Design the walls of a small control box, 175 mm deep and 320 mm wide and high overall. A floor and a roof plate, each 2 mm thick, close it below and above. The front is a removable panel, 320 mm square, full of switches.

Datum is the box's centre. The front panel lies on the plane 87.5 mm forward and is held by M4 screws at 149 mm to each side, 130 mm up and down. A mounting plate with the electronics stands 12 mm in front of the back wall's outer face, on press-in posts with a 7.1 mm shank, at 120 mm to each side and 132 mm up and down.

The electronics weigh a few kilograms and give off some heat. The right-hand side, seen from the front, faces a sheltered, dry bay. Twelve a year.

One folded sheet can make the back, both sides and the front rims, so there are no corner seams to weld. I use 2 mm DC01, laser-cut with its holes and then folded four times. It is 316 mm high, which leaves 2 mm each for floor and roof.

The front edges turn inward by 20 mm. These lips stiffen the open side and give the panel a flat seat. Each has two 5.4 mm holes for M4 clinch nuts, because the panel comes off often and thread in 2 mm sheet would not last.

Four 7.1 mm holes in the back take the posts. Eight slots, 110 x 4 mm, lie in the upper half of the side wall towards the bay, where warm air collects. Grey paint finishes it.

CAD program (build123d, mm):

```python
"""Box shell."""

from collections import namedtuple
from math import radians, tan
from build123d import *

UP = (0, 0, 1)
BACK = (0, 1, 0)
LEFT = (-1, 0, 0)
RIGHT = (1, 0, 0)
SIDES = (-1, 1)
CLINCH = {4: (5.4, 7.9, 2), 6: (8.7, 11, 4)}  # self-clinching nuts: hole, body, height
Bore = namedtuple("Bore", "at along d depth pitch drilled blind sink ream", defaults=(0, 0, False, 0, False))


def plain(d, at, along, depth, **more):
    return Bore(at, along, d, depth, **more)


def corners(x, y):
    return [(i * x, j * y) for j in SIDES for i in SIDES]


SHEET = 2  # thickness of the walls, floor and roof
BOX = (175, 320, 320)
BOX_LIP = 20
PANEL_SCREWS = corners(149, 130)
BOX_VENTS = range(70, 142, 9)
BACKPLATE_SCREWS = corners(120, 132)
STANDOFF_D = 7.1
BOX_SHELL_HOLES = [*(plain(CLINCH[4][0], (BOX[0] / 2, y, z), LEFT, SHEET) for y, z in PANEL_SCREWS), *(plain(STANDOFF_D, (-BOX[0] / 2, y, z), RIGHT, SHEET) for y, z in BACKPLATE_SCREWS)]


def at(x, y, z, axis=UP, across=None):
    """A place whose z points along axis and whose x along across."""
    return Location(Plane((x, y, z), across or (BACK if abs(axis[0]) == 1 else UP if axis[0] else RIGHT), axis))


def drill(holes):
    """Each hole to its depth, with the core hole under a thread, the drill's point and the countersink."""
    tools = []
    for h in holes:
        r, core, deep = h.d / 2, round(h.d - h.pitch, 1) / 2 if h.pitch else h.d / 2, max(h.drilled, h.depth)
        mouth = [(h.sink / 2, -0.01), (h.sink / 2, 0), (r, h.sink / 2 - r)] if h.sink else [(r, -1)]
        below = [(core, h.depth), (core, deep)] if deep > h.depth else []
        half = [(0, mouth[0][1]), *mouth, (r, h.depth), *below, (0, deep + core * tan(radians(31)) * h.blind)]
        tools.append(at(*h.at, h.along) * Solid.revolve(Face(Wire.make_polygon([(x, 0, z) for x, z in half])), 360, Axis.Z))
    if tools:
        add(tools, mode=Mode.SUBTRACT)


def folded(line, thickness):
    """The section of a folded sheet about its middle line; the inside radius is one thickness."""
    points = [Vector(p) for p in line]
    ways = [(b - a).normalized() for a, b in zip(points, points[1:])]
    normals = [Vector(-w.Y, w.X) for w in ways]
    offsets = [normals[0], *((a + b) / (1 + a.dot(b)) for a, b in zip(normals, normals[1:])), normals[-1]]
    left, right = ([p + n * side * thickness / 2 for p, n in zip(points, offsets)] for side in (1, -1))
    with BuildSketch() as sketch:
        Polygon(*right, *reversed(left), align=None)
        for k in range(1, len(points) - 1):
            inner, outer = (left[k], right[k]) if ways[k - 1].cross(ways[k]).Z > 0 else (right[k], left[k])
            fillet(sketch.vertices().sort_by_distance(outer)[0], 2 * thickness)
            fillet(sketch.vertices().sort_by_distance(inner)[0], thickness)
    return sketch.sketch


x, y = (BOX[0] - SHEET) / 2, (BOX[1] - SHEET) / 2
lip = BOX[1] / 2 - BOX_LIP
with BuildPart() as shell:
    extrude(folded([(x, lip), (x, y), (-x, y), (-x, -y), (x, -y), (x, -lip)], SHEET), BOX[2] / 2 - SHEET, both=True)
    drill(BOX_SHELL_HOLES)
    with BuildSketch(Plane.XZ.offset(-BOX[1] / 2)), Locations(*[(0, z) for z in BOX_VENTS]):
        SlotOverall(110, 4)
    extrude(amount=SHEET, mode=Mode.SUBTRACT)

result = shell.part
```
